Three CEE 7/3 sockets are needed in 128 mm of an aluminium channel's open front. They take CEE 7/7 plugs (pins 4.8 mm, 19 mm apart) and Europlugs. Depths run from the front. The opening is 40.5 mm between 1.1 mm lips, the inside is 42 mm wide, and side ridges 17 mm off centre start 19.7 mm deep. Each socket has a U-shaped earth clip, 5.5 mm wide and 39 mm over its arms, square to the pin line. Its base lies 18.8 mm deep, with a 0.8 mm earth rail behind it; both have 2.2 mm centre holes. A shutter tray and a screwed rear cover, meeting 28.2 mm deep, must be located and held from this part. A plug pushes with 80 N and pulls with 54 N. 150,000 a year.

With walls, the clip recesses span 45.4 mm. That is too wide across the channel and too long for a 42.5 mm pitch, so each socket is turned 45 degrees.

ABS V0 is moulded as a 2.4 mm face plate with three cups. The wells are 38.4 mm at the mouth and 17.5 mm deep. Guide lugs leave a 5.6 mm groove for the plug's rib, and their bevelled corners clear a Europlug. The pin holes are 5.5 mm. Core blades form the clip recesses through the floor, so no slides are needed.

Six feet, each 11 x 2.2 mm, carry a push to the ridges. 80 N on the nearest two is under 2 MPa.

A 1.6 mm peg behind each well places clip and rail. Four 4.6 mm bosses, on both sides of each outer well, locate the tray and take 2.2 mm screws. Their chamfered ends lead the tray on. The boss set 11 mm along from each outer well's centre reaches 0.2 mm past the cup's back edge. Ending there, it would leave an undercut that catches in the mould, so the overhang runs on forward, along the outside of the cup to the face plate, with 0.5 degrees of draft. The plate is 0.15 mm short for expansion.

The model, in FreeCAD:

```python
"""Socket block. A face plate with three cups behind it."""

import math

import FreeCAD as App
import Part
from FreeCAD import Vector

SIDE, WALL = 44.4, 1.2
OPENING = 40.5
LIP = 1.1
SHELF_Y, SHELF_Z = 17, 19.7  # the front faces of the channel's side ridges carry the block
BLOCK = 128
SEAM, PLAY, SLIDE_PLAY, DRAFT = 0.15, 0.15, 0.3, 0.5
FACE_W, BODY_W = OPENING - 2 * PLAY, SIDE - 2 * (WALL + PLAY)
SHOULDER = LIP + SLIDE_PLAY
PLATE = 2.4
LEAD_IN = 0.6
PITCH, TURN = 42.5, 135
WELLS = (-PITCH, 0, PITCH)
WELL_D, WELL_H, PIN_PITCH, PIN_HOLE = 38.4, 17.5, 19, 5.5
GUIDE_Y, GUIDE_GAP, GUIDE_Z = 16.7, 5.6, 2.5  # guide lugs, with a groove for the plug's rib
GUIDE_BEVEL = 1.4  # it clears the 45 degree ends of a CEE 7/16 Europlug
CUP_D, CUP_Z, WELL_DRAFT = 41, 18.8, 0.7
WINDOW_X, WINDOW_L, WINDOW_W = 17.7, 7, 6.2  # recesses of the earth clip
PEG_D = 1.6
BOSS_D, PILOT_D, BOSS_Y, BOSS_SHIFT = 4.6, 1.7, 14.5, 11
BOSSES = [place for x in (-PITCH, PITCH) for place in ((x, -BOSS_Y), (x + BOSS_SHIFT, BOSS_Y))]
CLIP_T = 0.6
EARTH_T = 0.8
EARTH_Z = CUP_Z + CLIP_T
THIN = 1.2
ROCK_GAP = 0.9
TRAY_Z, SHUTTER_Z = EARTH_Z + EARTH_T, 26.1
POCKET_Z = SHUTTER_Z + ROCK_GAP
TRAY_BACK = POCKET_Z + THIN


def spread(height, angle):
    """How far a drafted side moves over a height."""
    return height * math.tan(math.radians(angle))


def rect(length, width, z):
    """A centred rectangle."""
    x, y = length / 2, width / 2
    corners = ((x, y), (-x, y), (-x, -y), (x, -y), (x, y))
    return Part.makePolygon([Vector(px, py, z) for px, py in corners])


def chamfered_rect(length, width, chamfer, z):
    """A centred rectangle with chamfered corners."""
    x, y = length / 2, width / 2
    a, b = x - chamfer, y - chamfer
    corners = ((x, b), (a, y), (-a, y), (-x, b), (-x, -b), (-a, -y), (a, -y), (x, -b), (x, b))
    return Part.makePolygon([Vector(px, py, z) for px, py in corners])


def join_arcs(arcs):
    """A closed wire of arcs with straight lines between them."""
    edges = []
    for arc, following in zip(arcs, arcs[1:] + arcs[:1]):
        edges += [arc, Part.makeLine(arc.Vertexes[-1].Point, following.Vertexes[0].Point)]
    return Part.Wire(edges)


def rounded_rect(length, width, radius, z):
    """A centred rectangle with rounded corners."""
    x, y = length / 2 - radius, width / 2 - radius
    centres = ((x, y), (-x, y), (-x, -y), (x, -y))
    return join_arcs([
        Part.makeCircle(radius, Vector(cx, cy, z), Vector(0, 0, 1), 90 * i, 90 * (i + 1))
        for i, (cx, cy) in enumerate(centres)
    ])


def slot(length, width, z):
    """A centred slot with round ends."""
    x = (length - width) / 2
    return join_arcs([
        Part.makeCircle(width / 2, Vector(x, 0, z), Vector(0, 0, 1), -90, 90),
        Part.makeCircle(width / 2, Vector(-x, 0, z), Vector(0, 0, 1), 90, 270),
    ])


def in_sockets(part):
    """A copy of the part in each socket of a block."""
    turned = part.rotated(Vector(0, 0, 0), Vector(0, 0, 1), TURN)
    return [turned.translated(Vector(x, 0, 0)) for x in WELLS]


def make_well():
    """The room for a plug, with the guide lugs left standing."""
    grow = spread(WELL_H - GUIDE_Z, WELL_DRAFT)  # the lugs are widest at the well's floor
    lug = Part.makeLoft(
        [
            chamfered_rect(10, 10, GUIDE_BEVEL, GUIDE_Z),
            chamfered_rect(
                10 + 2 * grow, 10 + 2 * grow, GUIDE_BEVEL + (2 - math.sqrt(2)) * grow, WELL_H
            ),
        ],
        True,
        True,
    )
    x, y = GUIDE_GAP / 2 + 5, GUIDE_Y + 5
    lugs = [lug.translated(Vector(i * x, j * y, 0)) for i in (-1, 1) for j in (-1, 1)]
    room = Part.makeCone(WELL_D / 2, WELL_D / 2 - spread(WELL_H, WELL_DRAFT), WELL_H)
    return room.cut(lugs)


def make_recesses():
    """The room of an earth clip's arms: open to the well, and through its floor to the back."""
    grow = spread(CUP_Z, DRAFT)
    recess = Part.makeLoft(
        [
            rect(WINDOW_L, WINDOW_W, PLATE),
            rect(WINDOW_L + 2 * grow, WINDOW_W + 2 * grow, PLATE + CUP_Z),
        ],
        True,
        True,
    )
    return Part.makeCompound([recess.translated(Vector(x, 0, 0)) for x in (-WINDOW_X, WINDOW_X)])


well, recesses = make_well(), make_recesses()

cup = Part.makeCone(
    CUP_D / 2, CUP_D / 2 - spread(CUP_Z - PLATE, WELL_DRAFT), CUP_Z - PLATE, Vector(0, 0, PLATE)
)
# walls round the clip's recesses
walls_l, walls_w = 2 * WINDOW_X + WINDOW_L + 3, WINDOW_W + 3
shrink = spread(CUP_Z - PLATE, DRAFT)
walls = Part.makeLoft(
    [
        rounded_rect(walls_l, walls_w, THIN, PLATE),
        rounded_rect(walls_l - 2 * shrink, walls_w - 2 * shrink, THIN - shrink, CUP_Z),
    ],
    True,
    True,
)
pin_holes = Part.makeCompound([
    Part.makeCylinder(PIN_HOLE / 2, CUP_Z - WELL_H, Vector(0, y, WELL_H))
    for y in (-PIN_PITCH / 2, PIN_PITCH / 2)
])
# pegs that place the earth clips and their rail
peg = Part.makeCylinder(PEG_D / 2, TRAY_Z - CUP_Z, Vector(0, 0, CUP_Z))

# feet, which take a plug's push to the side ridges
shrink = spread(SHELF_Z - CUP_Z, 5)
foot = Part.makeLoft(
    [slot(11, 2.2, CUP_Z), slot(11 - 2 * shrink, 2.2 - 2 * shrink, SHELF_Z)], True, True
)
feet = [
    foot.translated(Vector(x, y, 0)) for x in WELLS for y in (-SHELF_Y - 1.5, SHELF_Y + 1.5)
]

# bosses for the rear cover's screws
boss_h = TRAY_BACK - CUP_Z
boss = Part.makeCone(BOSS_D / 2, BOSS_D / 2 - 0.08, boss_h)
rim = [edge for edge in boss.Edges if edge.BoundBox.ZMin > boss_h / 2]
boss = boss.makeChamfer(0.4, rim)  # they lead the tray on
boss = boss.cut(Part.makeCone(PILOT_D / 2 - 0.08, PILOT_D / 2, boss_h))
bosses = [boss.translated(Vector(x, y, CUP_Z)) for x, y in BOSSES]
# their roots run forward to the face plate, so that none overhangs a cup's back edge; the wells are cut after
root = Part.makeCone(BOSS_D / 2 + spread(CUP_Z - PLATE, DRAFT), BOSS_D / 2, CUP_Z - PLATE)
roots = [root.translated(Vector(x, y, PLATE)) for x, y in BOSSES]

plate = Part.Face(chamfered_rect(BLOCK - SEAM, BODY_W, LEAD_IN, SHOULDER)).extrude(
    Vector(0, 0, PLATE - SHOULDER)
)
block = Part.makeBox(
    BLOCK - SEAM, FACE_W, SHOULDER, Vector(-(BLOCK - SEAM) / 2, -FACE_W / 2, 0)
)
block = block.multiFuse([plate] + in_sockets(cup) + in_sockets(walls) + roots).removeSplitter()
block = block.cut(in_sockets(well))
block = block.cut(in_sockets(recesses))
block = block.cut(in_sockets(pin_holes))
block = block.multiFuse(in_sockets(peg) + feet + bosses)

result = block.removeSplitter()
Part.show(result)
```
